A shelf with two circuit boards hangs under the top frame of a laboratory robot, about 1.5 kg altogether. Design the member that carries one side of it; the other side takes an identical piece.

It runs fore and aft between two cross tubes, 35 mm square in 6063. The front one's rear face is 455 mm behind the nose, and the rear one's front face is at 770 mm. The shelf's M4 screws come up from below at 680 and 750 mm, on a line 305.5 mm from the robot's centre plane. The shelf must come off again for repairs, and there is no reaching in from above.

People lean on the frame, so allow 300 N at mid-span. Two a year.

The shelf's weight is trifling, so the leaning load counts: 300 × 315 / 4 = 24 Nm. A 35 × 35 × 3 square tube in 6063-T6 takes that at 6 MPa. A lighter section would do, but this one matches the faces of both cross tubes and comes from the same bars, which matters more at two a year.

It is sawn square to 315 mm, the clear gap, and welded at both ends.

Threads cut in a 3 mm wall would give an M4 screw only four turns and would wear with repeated removal. The underside therefore has two 6.1 mm holes for blind rivet nuts, 225 and 295 mm from the front end, with a small lead-in for their flush heads. They lie on the tube's centre line, so a piece shifted across to the other side fits as it is.

The model, in build123d:

```python
"""Shelf rail, drawn along x with z up; the origin is the middle of its front end. Places in the plan are x from the robot's centre plane and y from its nose."""

import math
from collections import namedtuple
from build123d import *

DOWN = (0, 0, -1)
SIDES = (1, -1)
SUNK = (Align.CENTER, Align.CENTER, Align.MAX)
LEAD_IN = 0.5
RIVET_NUT = (6.1, 10)


def grid(x, y):
    """The four corners of a centred rectangle of holes."""
    return [(i * x, j * y) for i in SIDES for j in SIDES]


def heading(a, b):
    return math.degrees(math.atan2(b[1] - a[1], b[0] - a[0]))


TUBE, TUBE_WALL = 35, 3
HALF = TUBE / 2
SHOULDER_Y = 420
TOP_CROSS_Y = 770
RAIL_X = 323
SHELF_Y = 715
SHELF_SCREWS = grid(RAIL_X - HALF, 35)
Member = namedtuple("Member", "length start end x y heading")


def member(a, b, cut_a=None, cut_b=None):
    """A tube whose right-hand edge runs from a to b; each end is cut through its point, square or at a heading."""
    way = heading(a, b)
    mitres = [0 if cut is None else (way - cut) % 180 - 90 for cut in (cut_a, cut_b)]
    lead, trail = (HALF * math.tan(math.radians(m)) for m in mitres)
    c, s = math.cos(math.radians(way)), math.sin(math.radians(way))
    return Member(math.dist(a, b) - lead + trail, *mitres, a[0] + lead * c - HALF * s, a[1] + lead * s + HALF * c, way)


SHELF_RAIL = member((RAIL_X, SHOULDER_Y + TUBE), (RAIL_X, TOP_CROSS_Y))


def mouths(points, normal):
    return Locations(*[Plane(p, z_dir=normal) for p in points])


def drill(points, normal, d, depth):
    with mouths(points, normal):
        Cylinder(d / 2, depth, align=SUNK, mode=Mode.SUBTRACT)


def seat(points, normal, d, depth):
    """A bore with a lead-in."""
    drill(points, normal, d, depth)
    with mouths(points, normal):
        Cone(d / 2, d / 2 + LEAD_IN, LEAD_IN, align=SUNK, mode=Mode.SUBTRACT)


def rivet_nut_holes(points, normal):
    seat(points, normal, RIVET_NUT[0], TUBE_WALL)


def saw(tube):
    """Square tube along x with its two mitres."""
    with BuildSketch(Plane.YZ.offset(-TUBE)) as section:
        Rectangle(TUBE, TUBE)
        Rectangle(TUBE - 2 * TUBE_WALL, TUBE - 2 * TUBE_WALL, mode=Mode.SUBTRACT)
    extrude(section.sketch, tube.length + 2 * TUBE)
    for x, mitre, keep in ((0, tube.start, Keep.TOP), (tube.length, tube.end, Keep.BOTTOM)):
        split(bisect_by=Plane((x, 0, 0), z_dir=(1, -math.tan(math.radians(mitre)), 0)), keep=keep)


def on_tube(tube, points, z=HALF):
    """Points of the plan in the tube's own frame: on its top face, or at another z such as -HALF, its underside."""
    back = (Pos(tube.x, tube.y) * Rot(0, 0, tube.heading)).inverse()
    return [(p.X, p.Y, z) for p in ((back * Pos(x, y)).position for x, y in points)]


with BuildPart() as part:
    saw(SHELF_RAIL)
    rivet_nut_holes(on_tube(SHELF_RAIL, [(x, SHELF_Y + y) for x, y in SHELF_SCREWS[:2]], -HALF), DOWN)

result = part.part
```
